Two cranks hold up the rear of a mower's cutting deck and turn with the front pair, so that the deck stays level. Looking along the pivot with the deck raised, and counting angles from straight back upward, the deck's 10 mm pin sits 137 mm from the pivot at 32.2 degrees. The 10 mm bolt of the tie rod sits 70 mm away at 98 degrees. A spacer 18 mm across holds the rod off the crank, so that it pulls 14 mm outside the crank's face. The pivot itself is a tube of 32 mm outside diameter, fixed to the crank. From there the crank swings down through 64.4 degrees. If the deck jams at one corner, the whole lift torque of 210 N m can pass through that crank. It works among wet grass and grit, and 1,600 a year are needed.

All three axes are parallel and the loads act square to them, so a flat plate is the natural form. It is laser-cut from 6 mm S355.

Two tapered arms leave a common 24 mm radius round the pivot and end in radii of 12 mm at the deck pin and 14 mm at the tie rod. The taper follows the bending moment, which falls to nothing at the pins. In the jam, the long arm carries 210 × 113 / 137 = 173 N m where it leaves the round boss. There it is 44 mm deep, so the stress is 173,000 / (6 × 44² / 6) = 89 MPa.

The short arm decides the steel. In the jam the tie rod pulls with 210 / 0.07 = 3,000 N, 17 mm from the middle of the plate, and so twists the arm with 3,000 × 0.017 = 51 N m. Beside the spacer the arm is 31 mm wide, and the shear stress is 51,000 / (0.29 × 31 × 6²) = 158 MPa. S235 yields in shear at 235 / √3 = 136 MPa, so a jam could leave an arm of that steel twisted. S355 of the same thickness yields in shear at 355 / √3 = 205 MPa, and can still be welded to the tube.

The pivot hole is 32.3 mm, which lets the tube slide in for welding. Both pin holes are 10.3 mm, a clearance that a laser can cut without reaming.

The model, in build123d:

```python
"""Rear crank."""

import math
from build123d import *

SMALL_PIN = 10
PIN_PLAY = 0.3
ARM_L, ARM_ANGLE, LEVER_L, LEVER_ANGLE, TORQUE_L, TORQUE_ANGLE = 137, 32.2, 70, 98, 102, 111  # arm lengths
CRANK_T = 6  # S355; in a jam the tie rod would twist an arm of S235 for good
HUB_D = 32
TORQUE_D = 22
ARM_TIP = 12


def polar(centre, radius, angle):
    return centre[0] + radius * math.cos(math.radians(angle)), centre[1] + radius * math.sin(math.radians(angle))


def heading(a, b):
    return math.degrees(math.atan2(b[1] - a[1], b[0] - a[0]))


def lever(start, end, r0, r1):
    """A tapered arm with round ends."""
    way, flare = heading(start, end), math.degrees(math.acos((r0 - r1) / math.dist(start, end)))
    with BuildSketch() as arm:
        with BuildLine():
            Line(polar(start, r0, way - flare), polar(end, r1, way - flare))
            ThreePointArc(polar(end, r1, way - flare), polar(end, r1, way), polar(end, r1, way + flare))
            Line(polar(end, r1, way + flare), polar(start, r0, way + flare))
            ThreePointArc(polar(start, r0, way + flare), polar(start, r0, way + 180), polar(start, r0, way - flare))
        make_face()
    return arm.sketch


front = False

arm, pin, tube = polar((0, 0), ARM_L, ARM_ANGLE), polar((0, 0), LEVER_L, LEVER_ANGLE), polar((0, 0), TORQUE_L, TORQUE_ANGLE)
with BuildPart() as plate:
    with BuildSketch(Plane.YZ):
        add(lever((0, 0), arm, 24, ARM_TIP))
        add(lever((0, 0), pin, 24, 14))
        if front:
            add(lever((0, 0), tube, 24, 18))
            with Locations(tube):
                Circle(TORQUE_D / 2 + 0.15, mode=Mode.SUBTRACT)
        Circle(HUB_D / 2 + 0.15, mode=Mode.SUBTRACT)
        with Locations(arm, pin):
            Circle((SMALL_PIN + PIN_PLAY) / 2, mode=Mode.SUBTRACT)
    extrude(amount=CRANK_T)

result = plate.part
```
